Grippers are screwed to a robot's wrist through this piece. Its lower face must follow ISO 9409-1-160-6-M10: 100 mm pilot, six M10 on a 160 mm circle, one 10 mm dowel.

Above is the reducer's output, 180 mm across. Seen from above, with angles from +X, it has twelve M8 threads on a 128 mm circle from 15°, an 8 mm hole at (0, 80) for a clocking pin that is pressed into your piece, and a grease port at (0, −81) that needs a nipple. The reducer's fixed case starts 7 mm above the output's face. A tube for the tool's lines has a 60 × 5 mm collar against that face; your piece must hold it, and turn it. A fixed shelf leaves a circle of 248 mm. The wrist has a zero mark, and your piece needs one to face it, on its edge at 30°.

Loads: 185 kg hung below, and 2.3 kN m of torque in an emergency stop. 200 a year.

Two bolt patterns have to share one disc. The reducer's M8 screws lie on 128 mm and the tool's M10 threads on 160 mm, so they clear each other. The M8 heads are sunk 1 mm below the tool's face.

The M8 screws, of class 12.9, carry the torque by friction: 12 × 25 kN × 0.15 × 0.064 m = 2.9 kN m, against 2.3.

The disc is turned from C45, 230 mm across and 24 mm thick. That leaves 15 mm under the M8 heads. A rim 5 mm high centres it on the reducer and stays 2 mm under the fixed case. Dowel and pin holes fall between the M10 threads.

In the middle, a 59.92 mm seat grips the tube's collar, and a 44 mm bore passes the lines down to the 100 mm pilot. The grease nipple sits in a pocket 22 mm wide and 15 deep, so a gripper can cover it.

All holes are cut in one set-up, which keeps the patterns true to each other.

CAD program (CadQuery, mm):

```python
"""Tool flange; z = 0 is the tool's face, and the reducer's output lies on z = 24."""

import math
import cadquery as cq

FLANGE_Z = -159
LEAD = 1
PILOT_PLAY = 0.1
CLEARANCE = {3: 3.4, 4: 4.5, 5: 5.5, 6: 6.6, 8: 9, 10: 11, 12: 13.5, 16: 17.5, 20: 22}
COUNTERBORE = {6: 11, 8: 15, 10: 18, 12: 20, 16: 26}

# The wrist reducer's carrier; bolts are (d, circle, count, start), the dowel is (d, x, y)
CARRIER_D = 180
CARRIER_BOLTS = (8, 128, 12, 15)
CARRIER_DOWEL = (8, 0, 80)
PORT = (0, -81)

MARK = (4, 3)
WRIST_TUBE = (50, 36, 60, 5, 174)
COLLAR_FIT = 0.08
DOWEL_FIT = 0.03
WRIST_CARRIER_Z = -135
NIPPLE_ROOM = (22, 15)
TOOL_D, TOOL_RIM, TOOL_BORE, TOOL_PILOT, TOOL_BOLTS, TOOL_DOWEL = 230, 5, 44, (100, 8), (10, 160, 6, 0), (10, 30)  # ISO 9409-1-160-6-M10


def polar(r, angle):
    return r * math.cos(math.radians(angle)), r * math.sin(math.radians(angle))


def flipped(places):
    """Places (x, y) as seen on the tool's face, which looks down."""
    return [(u, -v) for u, v in places]


def turned(corners):
    """A solid of revolution about Z through corners (r, z)."""
    return cq.Workplane("XZ").polyline(corners).close().revolve(360, (0, 0, 0), (0, 1, 0))


TOOL_T = WRIST_CARRIER_Z - FLANGE_Z
TOOL_DOWEL_AT = polar(TOOL_BOLTS[1] / 2, TOOL_DOWEL[1])

length = TOOL_T + TOOL_RIM
outer_r = TOOL_D / 2
pilot_r = TOOL_PILOT[0] / 2
bore_r = TOOL_BORE / 2
collar_r = (WRIST_TUBE[2] - COLLAR_FIT) / 2
carrier_r = (CARRIER_D + PILOT_PLAY) / 2

flange = turned([
    (outer_r - LEAD, 0),
    (outer_r, LEAD),
    (outer_r, length - LEAD),
    (outer_r - LEAD, length),
    (carrier_r + LEAD, length),
    (carrier_r, length - LEAD),
    (carrier_r, TOOL_T),
    (collar_r, TOOL_T),
    (collar_r, TOOL_T - WRIST_TUBE[3]),
    (bore_r, TOOL_T - WRIST_TUBE[3]),
    (bore_r, TOOL_PILOT[1]),
    (pilot_r, TOOL_PILOT[1]),
    (pilot_r, LEAD),
    (pilot_r + LEAD, 0),
])

# Holes from the tool's face
face = cq.Workplane(cq.Plane(origin=(0, 0, 0), xDir=(1, 0, 0), normal=(0, 0, -1)))
screw_d, screw_circle, screw_count, screw_start = CARRIER_BOLTS
bolt_d, bolt_circle, bolt_count, bolt_start = TOOL_BOLTS
dowel_d = CARRIER_DOWEL[0] - DOWEL_FIT

flange = (
    flange.copyWorkplane(face)
    .polarArray(screw_circle / 2, screw_start, 360, screw_count)
    .cboreHole(CLEARANCE[screw_d], COUNTERBORE[screw_d], screw_d + 1)
    .polarArray(bolt_circle / 2, bolt_start, 360, bolt_count)
    .hole(bolt_d)
    .pushPoints(flipped([TOOL_DOWEL_AT]))
    .cskHole(TOOL_DOWEL[0], TOOL_DOWEL[0] + LEAD, 90)
    .pushPoints(flipped([CARRIER_DOWEL[1:]]))
    .cskHole(dowel_d, dowel_d + LEAD, 90)
    .pushPoints(flipped([PORT]))
    .hole(*NIPPLE_ROOM)
    .pushPoints(flipped([PORT]))
    .hole(10)
)

# Zero mark: a shallow hole in the rim with a twist drill's point
mark_d, mark_depth = MARK
mark = (
    turned([
        (0, LEAD),
        (mark_d / 2, LEAD),
        (mark_d / 2, -mark_depth),
        (0, -mark_depth - mark_d / 2 / math.tan(math.radians(59))),
    ])
    .rotate((0, 0, 0), (0, 1, 0), 90)
    .translate((outer_r, 0, 20))
    .rotate((0, 0, 0), (0, 0, 1), TOOL_DOWEL[1])
)

result = flange.cut(mark)
```
